This housing joins a 400 kg robot's forearm to its lower arm: two 70 mm pins carry it at the elbow axis, our datum, between fork faces 232 mm apart, and 510 mm behind, at the same height, it holds a 74 mm wide link eye between two 50 × 80 × 20 taper roller bearings. The wrist's drive line runs 250 mm above the datum; the forearm bolts on at x = 255 (150 mm pilot, 16 M12 on 192 mm), the wrist gearcase at x = −335 (nine M10 on 230 mm, two 10 mm dowels), and a 60 × 95 × 18 shaft bearing has its rear face at x = −319. The link pulls with up to 93 kN and the forearm with 24 kN m, a 25 mm harness and an 8 mm hose must pass from the fork below into the housing, and we need 300 a year.

Link pull, elbow load and forearm moment meet here in three directions, with shock. A hollow ductile iron casting carries them in one piece, and 300 a year pays for its pattern and cores.

A tube along the drive line, with walls of about 18 mm, takes the forearm's moment. Below it a box with 20 mm side walls reaches down to the elbow. One boss runs right across the box for both pins, so that their bores support each other; its faces are 226 mm apart and clear the fork by 3 mm a side. The harness and hose enter below this boss and arch round it, and a hand hole in one side lets a fitter draw them in.

Behind, the box becomes a fork with an 82 mm gap, 4 mm clear of the link's eye on each side. Its bearing seats are bored from outside.

It is cast on its side, so the draft falls away from the middle plane. The pivots are bored from the sides, then both ends of the tube.

CAD program (build123d, mm):

```python
"""Elbow housing."""

import math
from collections import namedtuple
from functools import cache
from build123d import *

WAY = {"+X": (1, 0, 0), "-X": (-1, 0, 0), "+Y": (0, 1, 0), "-Y": (0, -1, 0), "+Z": (0, 0, 1), "-Z": (0, 0, -1)}
SIDES = (("-Y", -1), ("+Y", 1))   # the near side, then the far side
PITCH = {3: 0.5, 4: 0.7, 5: 0.8, 6: 1, 8: 1.25, 10: 1.5, 12: 1.75, 16: 2, 20: 2.5, 24: 3}
CLEARANCE = {3: 3.4, 4: 4.5, 5: 5.5, 6: 6.6, 8: 9, 10: 11, 12: 13.5, 16: 17.5, 20: 22}
COUNTERBORE = {6: 11, 8: 15, 10: 18, 12: 20, 16: 26, 20: 33}
LEAD = 1            # lead-in chamfer of seats and spigots
PRESS = 0.03        # interference of pressed pins and hubs
BALL_FIT = 0.012    # a bearing's ring that turns against its load is this tight, and the other ring this loose
SLIP = 0.05         # play of pilots, off the spigot
RIM = 1.5           # round or chamfer at the rim of a milled pad, where a hand meets it
DRAFT = 1           # degrees, of cast walls; the castings' inside corners get R3 on the pattern
Holes = namedtuple("Holes", "kind face level points size depth sink through")
Seat = namedtuple("Seat", "face level at steps lead")  # a stepped bore: steps are (diameter, depth)


def tapped(face, level, points, m, depth, through=False):
    return Holes("tap", face, level, points, m, depth, 0, through)


def clear(face, level, points, m, depth, sink=0):
    return Holes("clear", face, level, points, m, depth, sink, True)


def drilled(face, level, points, d, depth, through=True):
    return Holes("drill", face, level, points, d, depth, 0, through)


def reamed(face, level, points, d, depth, through=False):
    return Holes("ream", face, level, points, d, depth, 0, through)


def grease_way(face, level, at, depth, d=6):
    """The thread of a flush plug, and the passage behind it."""
    return [tapped(face, level, [at], 10, 13), drilled(face, level, [at], d, depth)]


def dowel_hole(face, level, at, slides=False):
    return reamed(face, level, [at], DRIVE_DOWEL[0] + SLIP * slides, DRIVE_DOWEL[1] / 2 + 1)


def zero_holes(face, level, points, d=5, depth=8):
    """They take the pin or gauge that sets an axis to zero."""
    return reamed(face, level, points, d, depth)


def polar(r, angle, at=(0, 0)):
    return at[0] + r * math.cos(math.radians(angle)), at[1] + r * math.sin(math.radians(angle))


def circle_of(d, angles, at=(0, 0)):
    """Points on a pitch circle: at the given angles, or so many evenly spaced and straddling the first axis."""
    if isinstance(angles, int):
        angles = [(k + 0.5) * 360 / angles for k in range(angles)]
    return [polar(d / 2, a, at) for a in angles]


def quarters(*angles):
    return [a + q for q in (0, 90, 180, 270) for a in angles]


def corners_of(u, v, at=(0, 0)):
    return [(at[0] + a * u, at[1] + b * v) for a, b in ((1, 1), (-1, 1), (-1, -1), (1, -1))]


def box(u0, v0, u1, v1, r=0):
    return [(u0, v0, r), (u1, v0, r), (u1, v1, r), (u0, v1, r)]


CRANK_LENGTH = 510
FOREARM_RISE = 250
FORE = (0, FOREARM_RISE)
TAIL = (-CRANK_LENGTH, 0)
BEARINGS = {"6004": (20, 42, 12, 69), "6204": (20, 47, 14, 106), "6205": (25, 52, 15, 128), "6304": (20, 52, 15, 140), "6006": (30, 55, 13, 116), "6008": (40, 68, 15, 190), "6308": (40, 90, 23, 630),
            "6904": (20, 37, 9, 38), "6011": (55, 90, 18, 390), "6012": (60, 95, 18, 420), "6918": (90, 125, 18, 570), "32010": (50, 80, 20, 370), "32014": (70, 110, 25, 840),
            "2216": (80, 140, 40, 2400), "1840": (200, 250, 24, 2600)}  # bore, outside, width, grams
SEPARABLE = ("1840",)   # both its rings are tight; the inner one has no ribs, so that it slides into the rollers and takes no thrust
TIGHT_OUTSIDE = ("6205", "6918")
HOUSED = {size: outside + (-PRESS if size in SEPARABLE else -BALL_FIT if size in TIGHT_OUTSIDE else BALL_FIT) for size, (_, outside, *_) in BEARINGS.items()}
HOUSED["2216"] = BEARINGS["2216"][1] + SLIP   # G7: its outer ring slides, and takes no thrust
DOWEL_D = 10
DRIVE_DOWEL = (12, 28)   # clocks a piloted flange, and backs up the friction of its screws
Circlip = namedtuple("Circlip", "groove width thickness rim")
CIRCLIPS = {20: Circlip(19, 1.3, 1.2, 2.6), 25: Circlip(23.9, 1.3, 1.2, 3), 80: Circlip(76.5, 2.65, 2.5, 7.4),   # DIN 471, by shaft
            52: Circlip(55, 2.15, 2, 4.7), 62: Circlip(65, 2.15, 2, 5.5), 68: Circlip(71, 2.65, 2.5, 6.1), 95: Circlip(98.5, 3.15, 3, 8.1), 125: Circlip(129, 4.15, 4, 10)}   # DIN 472, by bore
PANEL_T = 6
SHEET = 2
FORK_IN, FORK_OUT, CRANK_IN, CRANK_OUT, LINK_EYE_HALF = 116, 160, 41, 80, 37
ELBOW_CAP_CIRCLE, LINK_CAP_CIRCLE = 148, 108
Pivot = namedtuple("Pivot", "bearing middle inside fork collar seal cap cap_t circle screw jacks")
ELBOW_PIVOT = Pivot("32014", 113, FORK_IN, FORK_OUT, 85, 105, 170, 12, ELBOW_CAP_CIRCLE, 8, [0, 180])
LINK_PIVOT = Pivot("32010", LINK_EYE_HALF, CRANK_IN, CRANK_OUT, 60, 75, 130, 10, LINK_CAP_CIRCLE, 6, [110, 290])
CAP_SPIGOT, PIVOT_SHIM, PIVOT_SEAL, GREASE_GAP = 4, 1, 8, 4


def shim_level(pivot):
    """Levels are taken from the middle of the link."""
    return pivot.fork - CAP_SPIGOT - PIVOT_SHIM


def bearing_level(pivot):
    return shim_level(pivot) - BEARINGS[pivot.bearing][2]


def seal_level(pivot):
    return bearing_level(pivot) - GREASE_GAP - PIVOT_SEAL


def fork_seat(pivot, face, side, at):
    """The bearing's seat, then the seal's: that is pressed in first, against a lip."""
    floor = pivot.fork - seal_level(pivot)
    return Seat(face, side * pivot.fork, at, [(HOUSED[pivot.bearing], floor - PIVOT_SEAL), (pivot.seal, floor), (pivot.seal - 6, pivot.fork - pivot.inside)], LEAD)


ELBOW_ZERO = (0, 114)
CRANK_HUB_HALF = 55
HUB_BOLTS, HUB_PILOT, HUB_DOWEL = circle_of(142, 12), 80, (0, 88)
LINK_GREASE_Y = bearing_level(LINK_PIVOT) - GREASE_GAP / 2   # between seal and bearing
CRANK_SEATS = {face: [fork_seat(LINK_PIVOT, face, side, TAIL)] for face, side in SIDES}
CRANK_SEATS["+Y"].append(Seat("+Y", CRANK_HUB_HALF, (0, 0), [(HUB_PILOT, 2 * CRANK_HUB_HALF)], LEAD))
CRANK_HOLES = {face: [tapped(face, s * CRANK_OUT, circle_of(LINK_CAP_CIRCLE, 4, TAIL), 6, 14)] for face, s in (("-Y", -1), ("+Y", 1))}
CRANK_HOLES["+Y"] += [tapped("+Y", CRANK_HUB_HALF, HUB_BOLTS, 20, 38), dowel_hole("+Y", CRANK_HUB_HALF, HUB_DOWEL)]
HOUSING_REAR, HOUSING_FRONT, HOUSING_HALF = -335, 255, 110
HOUSING_TUBE = [(0, HOUSING_REAR), (127.5, HOUSING_REAR), (127.5, -208, 24), (111, -175, 24), (111, HOUSING_FRONT, RIM), (0, HOUSING_FRONT)]
HOUSING_SIDE = [(222, FOREARM_RISE), (222, 72, 5), (192, 70, 5), (92, -56, 20), (0, -104, 88), (-76, -56, 60), (-96, -27, 30), (-296, -19, 6), (-296, FOREARM_RISE)]
HOUSING_ROOM = [(202, 230), (202, 92, 8), (182, 90), (78, -40, 12), (0, -80, 68), (-60, -42, 40), (-86, -7, 40), (-276, 1, 10), (-276, 230)]
HOUSING_TAIL = [(-270, 150), (-332, 150), (-332, 97, 6), (-440, 97, 40), (-585, 62, 66), (-585, -50, 66), (-500, -80, 66), (-312, -17, 60), (-270, -17)]
TAIL_GAP = [(-620, 140), (-440, 140), (-425, 79, 10), (-290, 79, 30), (-270, 99), (-270, 2), (-330, 2), (-330, -140), (-620, -140)]
HOUSING_PAD = [(-290, 122, 8), (-120, 122, 8), (-120, 26, 8), (-222, 26, 8), (-222, -12, 8), (-290, -12, 8)]
GUSSET, GUSSET_Y = [(-384, 122, 4), (-298, 122, 4), (-298, 248, 3)], (186, 202)
ELBOW_BOX_Y = -170
ELBOW_BOX_TOP, ELBOW_BOX_UNDER = [(-376, -150), (-342, -150)], [(-376, -150)]
ELBOW_LUG = 14
ELBOW_BLOCK = box(-390, -166, -336, -112)
HARNESS_EXIT, HARNESS_HOLE = (-360, 47), 44
CABLE_WAY, CABLE_WAY_HALF = [(-160, -120), (125, -120), (125, -30), (70, 10), (-160, 10)], 38   # open all round the underside of the pivot's boss
ELBOW_EARTH = tapped("-Y", 2 - CRANK_OUT, [(-318, 36)], 6, 12)
AIR_OUTLET, ELBOW_COVER, ELBOW_WINDOW = (-222, 52), (66, 44), (46, 30)   # the port sits in the cover of a hand hole on the far side
ELBOW_COVER_HOLES = clear("+Z", PANEL_T, corners_of(ELBOW_COVER[0] - 10, ELBOW_COVER[1] - 16), 6, PANEL_T)
TAIL_BUFFERS, TAIL_BUFFER_Z = [(-205, -55), (-205, 55)], -26
TAIL_PAD = box(-228, -78, -182, 78, 10)
HOUSING_GREASE = [grease_way("-Z", -76, (-CRANK_LENGTH + 10, side * LINK_GREASE_Y), 40, 4) for side in (-1, 1)]
POSTS, POST_SEAT = [(-5, 0), (150, 0)], 363
WRIST_TRAINS = {4: (90, 26, 78, -402), 5: (205, 34, 70, -444), 6: (335, 42, 62, -474)}   # axis: direction of its motor, pinion, wheel, rear of the teeth
GEARCASE_BOLTS = circle_of(230, [train[0] + a for train in WRIST_TRAINS.values() for a in (-18, 0, 18)], FORE)
GEARCASE_DOWELS = circle_of(230, [30, 150], FORE)
HOUSING_TOOLING = drilled("+X", -300, corners_of(160, 25, (0, 165)), 9, 22)
POCKET_ANGLES = quarters(22.5, 37.5, 52.5, 67.5)
TUBE_CIRCLE = 192
TUBE_PILOT = 150
ELBOW_PIN_SEAT = BEARINGS[ELBOW_PIVOT.bearing][0]
WHEEL_SEALS, SHAFT_BEARINGS = {4: (75, 100, 10), 5: (52, 72, 8), 6: (30, 55, 7)}, {4: ("6012", HOUSING_REAR + 16), 5: ("6008", -391), 6: ("6304", -439)}   # the bearing, and its rear face
TUBE_BEARING_X, HOUSING_WALL_X = SHAFT_BEARINGS[4][1], -295
HOUSING_SEATS = {"-X": [Seat("-X", HOUSING_REAR, FORE, [WHEEL_SEALS[4][1:], (HOUSED["6012"], TUBE_BEARING_X + 18 - HOUSING_REAR), (84, HOUSING_WALL_X - HOUSING_REAR)], LEAD)], "+X": [Seat("+X", HOUSING_FRONT, FORE, [(TUBE_PILOT, 30)], LEAD)],
                 "-Y": [Seat("-Y", -ELBOW_PIVOT.middle, (0, 0), [(ELBOW_PIN_SEAT, ELBOW_PIVOT.middle)], LEAD), *CRANK_SEATS["-Y"]],
                 "+Y": [Seat("+Y", ELBOW_PIVOT.middle, (0, 0), [(ELBOW_PIN_SEAT, ELBOW_PIVOT.middle)], LEAD), CRANK_SEATS["+Y"][0]]}
HOUSING_HOLES = {"-X": [tapped("-X", HOUSING_REAR, GEARCASE_BOLTS, 10, 22), reamed("-X", HOUSING_REAR, GEARCASE_DOWELS, DOWEL_D, 18)],
                 "+X": [tapped("+X", HOUSING_FRONT, circle_of(TUBE_CIRCLE, POCKET_ANGLES, FORE), 12, 21), dowel_hole("+X", HOUSING_FRONT, polar(TUBE_CIRCLE / 2, 0, FORE))],
                 "-Y": CRANK_HOLES["-Y"], "+Y": [CRANK_HOLES["+Y"][0], zero_holes("+Y", ELBOW_PIVOT.middle, [ELBOW_ZERO], 8, 12)],
                 "jig": [tapped("+Z", POST_SEAT, POSTS, 12, 22, True), tapped("+Z", 95 - SHEET, ELBOW_BOX_TOP, 5, ELBOW_LUG, True), clear("-Z", SHEET, ELBOW_BOX_UNDER, 5, ELBOW_LUG),
                         tapped("+Y", HOUSING_HALF, [(AIR_OUTLET[0] + u, AIR_OUTLET[1] + v) for u, v in ELBOW_COVER_HOLES.points], 6, 13), ELBOW_EARTH, tapped("-Z", TAIL_BUFFER_Z, TAIL_BUFFERS, 8, 14),
                         *(h for way in HOUSING_GREASE for h in way), drilled("-Y", -118, [(-60, 107), (-53, 98)], 5, 8, False), drilled("-Y", -118, [(-76, 73), (-68, 79), (-60, 85)], 3.3, 6, False)]}


def spot(face, level, at=(0, 0)):
    point = list(at)
    point.insert("XYZ".index(face[-1]), level)
    return Vector(*point)


def on(face, level=0, at=(0, 0), turn=0):
    """The place on a face, with its z looking out of the face."""
    return Plane(spot(face, level, at), (0, 1, 0) if face[-1] == "X" else (1, 0, 0), WAY[face]).location * Rot(0, 0, turn)


def eased(corners):
    """An outline as a list of (point, middle): middle lies on the arc that leads to the point, or is None on a straight."""
    path = []
    for k, corner in enumerate(corners):
        here, r = Vector(*corner[:2]), corner[2] if len(corner) > 2 else 0
        back, ahead = ((Vector(*corners[i % len(corners)][:2]) - here).normalized() for i in (k - 1, k + 1))
        half = math.radians(back.get_angle(ahead)) / 2
        leg = -r if r <= 0 else r / math.tan(half)
        path.append((here + back * leg, None))
        if r:
            path.append((here + ahead * leg, here + (back + ahead).normalized() * (r / math.sin(half) - r) if r > 0 else None))
    return [((p.X, p.Y), m and (m.X, m.Y)) for p, m in path]


def sketch(axis, level, corners):
    """The face inside an outline, square to an axis."""
    path = [(spot(axis, level, p), m and spot(axis, level, m)) for p, m in eased(corners)]
    return Face(Wire([Edge.make_three_point_arc(a, m, b) if m else Edge.make_line(a, b) for (a, _), (b, m) in zip(path[-1:] + path, path) if (b - a).length > 1e-6]))


def section(corners):
    """A half section (radius, z), to be revolved about Z."""
    return sketch("Y", 0, corners)


def slab(axis, corners, a, b, edge=0):
    """An outline extruded between two levels, its two rims rounded by edge."""
    with BuildPart() as part:
        extrude(sketch(axis, min(a, b), corners), abs(b - a), WAY["+" + axis])
        if edge:
            ends = part.faces().sort_by(getattr(Axis, axis))
            fillet(ends[0].edges() + ends[-1].edges(), edge)
    return part.part


def spun(face, corners, at=(0, 0), level=0, arc=360, turn=0):
    """A half section revolved about the axis that stands on a face."""
    with BuildPart() as part:
        revolve(section(corners), Axis.Z, arc)
    return part.part.moved(on(face, level, at, turn))


def drum(axis, d, a, b, at=(0, 0), edge=0):
    a, b = sorted((a, b))
    return spun("+" + axis, [(0, a), (d / 2, a, edge), (d / 2, b, edge), (0, b)], at)


def tapered(axis, corners, a, b, edge=0, true=None):
    """A slab with draft: it narrows from level a to level b, where its rim is rounded by edge. The outline holds at a, or at the level true."""
    way = WAY["-+"[b > a] + axis]
    with BuildPart() as part:
        extrude(sketch(axis, a, corners), abs(b - a), way)
        draft(part.faces().sort_by(Axis((0, 0, 0), way))[1:-1], Plane(spot(axis, a if true is None else true), z_dir=way), DRAFT)
        if edge:
            fillet(part.faces().sort_by(Axis((0, 0, 0), way))[-1].edges(), edge)
    return part.part


def parted(axis, corners, half, edge=0, true=0):
    """A slab with draft to both sides of the parting through the origin."""
    return tapered(axis, corners, 0, half, edge, true) + tapered(axis, corners, 0, -half, edge, -true)


def inset(length):
    """How far a wall with draft falls back over a length."""
    return abs(length) * math.tan(math.radians(DRAFT))


def boss(axis, d, a, b, at=(0, 0), edge=0, root=0):
    """A drum with draft, of diameter d at level a; edge and root round its rims at b and at a."""
    return spun("+" + axis, [(0, a), (d / 2, a, root), (d / 2 - inset(b - a), b, edge), (0, b)], at)


def bosses(axis, d, half, at=(0, 0), edge=0):
    """A drum with draft to both sides of the parting through the origin."""
    return spun("+" + axis, [(0, -half), (d / 2 - inset(half), -half, edge), (d / 2, 0), (d / 2 - inset(half), half, edge), (0, half)], at)


def cut(*solids):
    add(list(solids), mode=Mode.SUBTRACT)


def tap_drill(m):
    return round(m - PITCH[m] + 0.01, 1)


def hole_steps(holes):
    """(diameter, depth) of each step of a hole."""
    if holes.kind == "clear":
        return ([(COUNTERBORE[holes.size], holes.sink)] if holes.sink else []) + [(CLEARANCE[holes.size], holes.depth)]
    if holes.kind == "tap" and not holes.through:
        return [(holes.size, holes.depth), (tap_drill(holes.size), holes.depth + 2 * PITCH[holes.size])]
    return [(holes.size, holes.depth)]


def stepped(steps, lead=0):
    """The half section of a stepped bore below z = 0."""
    corners, top = [(0, 0)], 0
    for d, depth in steps:
        corners += [(d / 2 + lead, 0), (d / 2, -lead)] if lead and not top else [(d / 2, top)]
        corners.append((d / 2, top := -depth))
    return corners + [(0, top)]


def drill(*patterns):
    shapes = [(spun("+Z", stepped(hole_steps(holes))), holes) for holes in patterns]
    if shapes:
        cut(*(hole.moved(on(holes.face, holes.level, at)) for hole, holes in shapes for at in holes.points))


def bore(*seats):
    if seats:
        cut(*(spun(seat.face, stepped(seat.steps, seat.lead), seat.at, seat.level) for seat in seats))


def every(table):
    return [item for items in table.values() for item in items]


def machined(casting, seats, patterns, milled=()):
    """A casting with its seats bored, its holes drilled, and its grooves and flats milled."""
    with BuildPart() as part:
        add(casting)
        bore(*seats)
        drill(*patterns)
        if milled:
            cut(*milled)
    return part.part


@cache
def elbow_housing_casting():
    with BuildPart() as part:
        add(spun("+X", HOUSING_TUBE, FORE))
        add([parted("Y", HOUSING_SIDE, HOUSING_HALF), parted("Y", HOUSING_TAIL, CRANK_OUT - 2), slab("Z", TAIL_PAD, TAIL_BUFFER_Z, -10)])
        add([tapered("Y", box(-292, 100, 218, 136), side * 100, side * ELBOW_PIVOT.middle, 2.5) for side in (-1, 1)])
        add([bosses("Y", LINK_PIVOT.cap + 5, CRANK_OUT, TAIL, RIM), bosses("Y", 124, ELBOW_PIVOT.middle)])
        add([tapered("Y", HOUSING_PAD, -100, -126, 5), boss("Y", 54, -100, -118, (-70, 94), 2)])
        for side in (-1, 1):
            add(tapered("Y", GUSSET, side * GUSSET_Y[0], side * GUSSET_Y[1]))
            add(tapered("Y", [(-322, 124), (-300, 124), (-300, 238), (-322, 206)], side * 60, side * (GUSSET_Y[0] + 4), true=side * GUSSET_Y[0]))
        add([slab("Y", box(ELBOW_BLOCK[0][0] + 2, z, -318, z + ELBOW_LUG, 3), -70, ELBOW_BOX_Y + 8) for z in (SHEET, 95 - SHEET - ELBOW_LUG)])
        add([drum("Z", 30, 340, POST_SEAT, at) for at in POSTS])
        room = slab("Y", HOUSING_ROOM, 20 - HOUSING_HALF, HOUSING_HALF - 20) + slab("Y", CABLE_WAY, -CABLE_WAY_HALF, CABLE_WAY_HALF, 10) - drum("Y", 116, -HOUSING_HALF, HOUSING_HALF)
        cut(spun("+X", [(0, HOUSING_WALL_X), (60, HOUSING_WALL_X, 4), (66, -305, 4), (104, -305, 12), (104, -215, 20), (93, -185, 20), (93, 225, 12), (0, 225)], FORE), room)
        cut(slab("Y", TAIL_GAP, -CRANK_IN, CRANK_IN), drum("Y", HARNESS_HOLE, -30, -100, HARNESS_EXIT))
        cut(tapered("Y", box(AIR_OUTLET[0] - ELBOW_WINDOW[0], AIR_OUTLET[1] - ELBOW_WINDOW[1], AIR_OUTLET[0] + ELBOW_WINDOW[0], AIR_OUTLET[1] + ELBOW_WINDOW[1], 14), HOUSING_HALF, 80))
    return part.part


with BuildPart() as part:
    add(machined(elbow_housing_casting(), every(HOUSING_SEATS), [*every(HOUSING_HOLES), HOUSING_TOOLING]))
    cut(drum("X", CIRCLIPS[95].groove, TUBE_BEARING_X - CIRCLIPS[95].width, TUBE_BEARING_X, FORE))

result = part.part
```
